- Covers a micro servo's gears, supports the output shaft and mounts the servo. Datum: servo's bottom centre, z up, mm.
- Frame: opening 23.5×12.4 passes over the cover; its underside rests at z 21.8. M2 screws at x ±14.1, y ±3.55.
- Middle case: 23.2×12.1, R1, shoulder z 19.3; lip 21.9×10.8×0.6, scalloped R1.6 round the case screws.
- Case screws: M1.4×10 at x ±10.45, y ±4.9, heads Ø2.2×0.65, sunk, entering the middle case 2.5.
- Output bearing 5×8×2 at x −5.8, underside z 25.65; Ø5 shaft passes through, horn above z 28.5.
- Gear pins Ø1.2 at x 0 and Ø1.0 at x 5.7, tops z 26.5.
- Gears up to Ø9.32 on all three axes, tops z 25.15.
- Stall: bearing 124 N; the Ø1.2 pin shares 150 N with its foot.
- 4,000 yearly.

The bearing and both pins must line up with seats in another piece, so I mill the cover from 6061-T6 and cut its gear room, bearing seat and pin holes in one holding.

The gear room is 10 wide, which leaves 1.05 side walls. Its ceiling is at z 25.4. A Ø2.1 pad hangs 0.15 lower round each pin hole, so a rising gear touches only near its axis, after 0.1 of end play. The pin holes have 0.02 play, because the pins are already fixed at their feet.

The bearing's top lies at z 27.65, above the flat top at 27.5. A Ø9.2 boss, 1 high, houses it and leaves 0.77 over the seat. Its shoulder touches the outer ring only.

The 1 mm ears have Ø2.1 holes and an open slot between them. A 0.2 fillet strengthens their roots. It reaches 0.05 under the frame's edge, which must be deburred.

The part in build123d (millimetres):

```python
"""Top cover."""

from collections import namedtuple
from math import radians, tan
from build123d import *

CASE_L, CASE_W, CASE_R = 23.2, 12.1, 1.0
SHOULDER_Z = 19.3
TOP_Z = 27.5
BOSS_Z = 28.5
OUTPUT_X = -5.8
PIN_A_X = 0.0
PIN_B_X = 5.7
LIP_L, LIP_W, LIP_SCALLOP_R, LIP_CORNER_R, LIP_PLAY = 21.9, 10.8, 1.6, 0.6, 0.04
LEAD_IN, LEAD_ANGLE = 0.3, 30
FLARE = LEAD_IN * tan(radians(LEAD_ANGLE))  # by which the lead-in cone of a round seat widens its radius
SCREW_X, SCREW_Y = 10.45, 4.9
SCREW_HOLE_D = 1.6
RECESS_R = 1.25
RECESS_H = 0.7
CORNERS = [(sx * SCREW_X, sy * SCREW_Y) for sx, sy in ((-1, -1), (1, -1), (1, 1), (-1, 1))]
TOP_CHAMFER, BOSS_D, BOSS_CHAMFER, SHAFT_HOLE_D = 0.5, 9.2, 0.5, 5.3
BLEND_R = 0.2  # at the foot of the boss and the roots of the ears
EAR_X, EAR_Z0, EAR_Z1, EAR_CHAMFER = 16.1, 20.8, 21.8, 0.2
MOUNT_X, MOUNT_Y, MOUNT_D, SLOT_X, SLOT_W = 14.1, 3.55, 2.1, 13.7, 2.0  # for M2 screws, at 28.2 x 7.1
LIP_ROOM_Z, GEAR_ROOM_R, GEAR_ROOM_Z, PAD_D, PAD_Z, PIN_HOLE_Z = 20.0, 5.0, 25.4, 2.1, 25.25, 26.8
RING_ROOM_D, RING_ROOM_H, END_PLAY = 6.6, 0.2, 0.08  # at the upper bearing
Bearing = namedtuple("Bearing", "bore d w z")
UPPER = Bearing(5.0, 8.0, 2.0, 25.65)  # MR85, open
SEAT_Z = UPPER.z + UPPER.w + END_PLAY
Pin = namedtuple("Pin", "d length z")
PIN_A, PIN_B = Pin(1.2, 8.0, 18.5), Pin(1.0, 5.0, 21.5)
PINS = [(PIN_A_X, PIN_A), (PIN_B_X, PIN_B)]
PIN_TOP_PLAY = 0.02
ON_FLOOR = (Align.CENTER, Align.CENTER, Align.MIN)


def level(z):
    return Plane.XY.offset(z)


def rounded(length, width, radius, x=0.0):
    with BuildSketch(mode=Mode.PRIVATE) as outline:
        with Locations((x, 0)):
            RectangleRounded(length, width, radius)
    return outline.sketch


def case_outline():
    return rounded(CASE_L, CASE_W, CASE_R)


def lip_outline(play=0.0):
    """The middle case's lip, scalloped round the screws; with play, its recess in the cover."""
    with BuildSketch(mode=Mode.PRIVATE) as outline:
        Rectangle(LIP_L + 2 * play, LIP_W + 2 * play)
        with Locations(*CORNERS):
            Circle(LIP_SCALLOP_R - play, mode=Mode.SUBTRACT)
        fillet(outline.vertices(), LIP_CORNER_R + play)
    return outline.sketch


def head_recesses():
    """Corner notches for the screw heads, open to both sides."""
    size = 5 * RECESS_R
    reach = size / 2 - RECESS_R
    with BuildSketch(mode=Mode.PRIVATE) as notches:
        with GridLocations(2 * (SCREW_X + reach), 2 * (SCREW_Y + reach), 2, 2):
            RectangleRounded(size, size, RECESS_R)
    return notches.sketch


def gear_room_outline():
    with BuildSketch(mode=Mode.PRIVATE) as room:
        with Locations(((OUTPUT_X + PIN_B_X) / 2, 0)):
            SlotCenterToCenter(PIN_B_X - OUTPUT_X, 2 * GEAR_ROOM_R)
    return room.sketch


def ear_outline():
    """Both ears, each with its open slot."""
    with BuildSketch(mode=Mode.PRIVATE) as ears:
        RectangleRounded(2 * EAR_X, CASE_W, CASE_R)
        with Locations((-EAR_X, 0), (EAR_X, 0)):
            SlotCenterToCenter(2 * (EAR_X - SLOT_X), SLOT_W, mode=Mode.SUBTRACT)
    return ears.sketch


def lead_in(d, x, z, way):
    """The cone at the mouth of a round seat that runs from height z up (1) or down (-1)."""
    with BuildPart(mode=Mode.PRIVATE) as cone:
        with Locations(Plane((x, 0, z), z_dir=(0, 0, way))):
            Cone(d / 2 + FLARE, d / 2 - FLARE, 2 * LEAD_IN, align=ON_FLOOR)
    return cone.part


def ear_blends():
    """The fillet along each end wall, where it meets its ear."""
    with BuildPart(mode=Mode.PRIVATE) as blends:
        extrude(level(EAR_Z0) * rounded(2 * EAR_X, 2 * CASE_W, CASE_R), EAR_Z1 - EAR_Z0)
        extrude(level(EAR_Z1) * case_outline(), 2 * BLEND_R)
        fillet(blends.faces().filter_by(Plane.XY).sort_by(Axis.Z)[-2].inner_wires()[0].edges(), BLEND_R)
        with Locations(level(EAR_Z1)):
            Box(2 * EAR_X, CASE_W, BLEND_R, align=ON_FLOOR, mode=Mode.INTERSECT)
    return blends.part


with BuildPart() as cover:
    extrude(level(SHOULDER_Z) * case_outline(), TOP_Z - SHOULDER_Z)
    chamfer(cover.edges().group_by(Axis.Z)[-1], TOP_CHAMFER)
    with Locations((OUTPUT_X, 0, TOP_Z)):
        Cylinder(BOSS_D / 2, BOSS_Z - TOP_Z, align=ON_FLOOR)
    chamfer(cover.edges().group_by(Axis.Z)[-1], BOSS_CHAMFER)
    fillet(cover.faces().filter_by(Plane.XY).sort_by(Axis.Z)[-2].inner_wires()[0].edges(), BLEND_R)
    add(ear_blends())
    with BuildPart() as ears:
        extrude(level(EAR_Z0) * ear_outline(), EAR_Z1 - EAR_Z0)
        with Locations(level(EAR_Z1)), GridLocations(2 * MOUNT_X, 2 * MOUNT_Y, 2, 2):
            Hole(MOUNT_D / 2)
        chamfer(ears.edges().group_by(Axis.Z)[-1], EAR_CHAMFER)
        with Locations(level(EAR_Z0)), GridLocations(0, CASE_W - EAR_CHAMFER, 1, 2):  # the chamfer stops short of the walls
            Box(2 * (SLOT_X - EAR_CHAMFER), EAR_CHAMFER, EAR_Z1 - EAR_Z0, align=ON_FLOOR)
    extrude(level(TOP_Z - RECESS_H) * head_recesses(), RECESS_H, mode=Mode.SUBTRACT)
    extrude(lip_outline(LIP_PLAY), LIP_ROOM_Z, mode=Mode.SUBTRACT)
    extrude(gear_room_outline(), GEAR_ROOM_Z, mode=Mode.SUBTRACT)
    for x, pin in PINS:  # a pad over each gear, with the hole for its pin
        with Locations((x, 0, PAD_Z)):
            Cylinder(PAD_D / 2, GEAR_ROOM_Z - PAD_Z, align=ON_FLOOR)
            Cylinder((pin.d + PIN_TOP_PLAY) / 2, PIN_HOLE_Z - PAD_Z, align=ON_FLOOR, mode=Mode.SUBTRACT)
        add(lead_in(pin.d + PIN_TOP_PLAY, x, PAD_Z, 1), mode=Mode.SUBTRACT)
    add(lead_in(UPPER.d, OUTPUT_X, GEAR_ROOM_Z, 1), mode=Mode.SUBTRACT)
    with Locations((OUTPUT_X, 0, GEAR_ROOM_Z)):  # seat of the upper bearing; its shoulder touches the outer ring only
        Cylinder(UPPER.d / 2, SEAT_Z - GEAR_ROOM_Z, align=ON_FLOOR, mode=Mode.SUBTRACT)
        Cylinder(RING_ROOM_D / 2, SEAT_Z + RING_ROOM_H - GEAR_ROOM_Z, align=ON_FLOOR, mode=Mode.SUBTRACT)
        Hole(SHAFT_HOLE_D / 2)
    with Locations(*CORNERS):
        Cylinder(SCREW_HOLE_D / 2, TOP_Z, align=ON_FLOOR, mode=Mode.SUBTRACT)

result = cover.part
```
